A servo motor's stator core is 51 mm long and built of 102 of these sheets; at 4,000 motors that makes 408,000 a year. Inside it turns a four-pole rotor, 27.5 mm across, at up to 7000 rpm. Six coils are wound straight onto the core by a 1.2 mm needle. Outside, the core is shrunk into an aluminium housing with a 49 H6 bore, heated to 200 °C for fitting; it must earth and cool through that fit. A 2 mm pin through the housing at bottom centre reaches in to radius 23.45 mm and sets the angle. Moulded insulators at both ends locate with three 1.75 mm pins at radius 22.2 mm, at 90°, 210° and 330°. The sheets must end up as one solid stack.

Four poles at 7000 rpm mean 233 Hz in the iron, which 0.5 mm M400-50A with an insulating coat handles. At this number a progressive die punches the whole outline.

The rim is 49.1 ±0.04 mm, so it sits 0.044 to 0.14 mm tight in the bore. Heating opens the housing by 0.2 mm, enough for the largest sheet. The cut rim is bare steel and makes the earth contact.

The 28.5 mm bore leaves 0.5 mm round the rotor. Teeth are 6.5 mm wide; the ring behind the slots is at least 3.4 mm, because each side of it carries half a tooth's flux. Slot mouths of 2.2 mm pass the needle.

A 2.1 mm notch takes the housing's pin. Three laser seams join the stack, two in small rim notches at 30° and 150° and the third on the pin notch's floor. Three 2 mm holes take the insulators' pins.

The part in build123d (millimetres):

```python
"""Lamination."""

from math import cos, radians, sin
from build123d import *

STATOR_OD = 49
STATOR_BORE = 28.5
LAMINATION_T = 0.5
SHRINK_FIT = 0.1
TEETH, TOOTH_W, TOOTH_ROOT, TOOTH_NECK, TIP_R, SLOT_MOUTH = 6, 6.5, 20.6, 15.4, 15, 2.2
SLOT_APEX = 22.3
SLOT_BACK_R = 17
SLOT_CORNER_R = 0.8
STACK_HOLE_R, STACK_HOLE_D, WELD_NOTCH_R = 22.2, 2, 1
KEY_NOTCH_W = 2.1
KEY_NOTCH_R = 23.8


def polar(r, angle):
    return r * cos(radians(angle)), r * sin(radians(angle))


STACK_HOLES = [polar(STACK_HOLE_R, 90 + 120 * k) for k in range(3)]
WELD_NOTCHES = [polar(STATOR_OD / 2, 30 + 120 * k) for k in range(2)]  # the third seam lies on the key notch's floor
KEY_NOTCH = [(0, -KEY_NOTCH_R), (0, -STATOR_OD / 2)]


def discs(z, d, spots=((0, 0),)):
    with BuildSketch(Plane.XY.offset(z)) as sketch:
        with Locations(*spots):
            Circle(d / 2)
    return sketch.sketch


def rounded_outline(corners):
    """A closed outline through (x, y, corner radius)."""
    with BuildSketch() as sketch:
        Polygon(*[c[:2] for c in corners], align=None)
        for x, y, radius in corners:
            if radius:
                fillet(sketch.vertices().sort_by_distance((x, y, 0))[0], radius)
    return sketch.sketch


def slot_corners():
    """Corners (x, y, radius) of the slot on the X axis, from its mouth in the bore round and back."""
    def beside_tooth(along):
        a = radians(180 / TEETH)
        return along * cos(a) + TOOTH_W / 2 * sin(a), along * sin(a) - TOOTH_W / 2 * cos(a)
    upper = [(*beside_tooth(TOOTH_ROOT), SLOT_CORNER_R), (*beside_tooth(TOOTH_NECK), 0.5), (TIP_R, SLOT_MOUTH / 2, 0), (STATOR_BORE / 2 - 1, SLOT_MOUTH / 2, 0)]
    return [(x, -y, r) for x, y, r in upper[::-1]] + [(SLOT_APEX, 0, SLOT_BACK_R)] + upper


def toothed_ring(outside, bore):
    with BuildSketch() as sketch:
        Circle(outside / 2)
        Circle(bore / 2, mode=Mode.SUBTRACT)
        with PolarLocations(0, TEETH):
            add(rounded_outline(slot_corners()), mode=Mode.SUBTRACT)
    return sketch.sketch


with BuildPart() as lamination:
    extrude(toothed_ring(STATOR_OD + SHRINK_FIT, STATOR_BORE), LAMINATION_T)
    extrude(discs(0, STACK_HOLE_D, STACK_HOLES), LAMINATION_T, mode=Mode.SUBTRACT)
    extrude(discs(0, 2 * WELD_NOTCH_R, WELD_NOTCHES), LAMINATION_T, mode=Mode.SUBTRACT)
    with BuildSketch():
        SlotCenterPoint(KEY_NOTCH[1], KEY_NOTCH[0], KEY_NOTCH_W)
    extrude(amount=LAMINATION_T, mode=Mode.SUBTRACT)

result = lamination.part
```
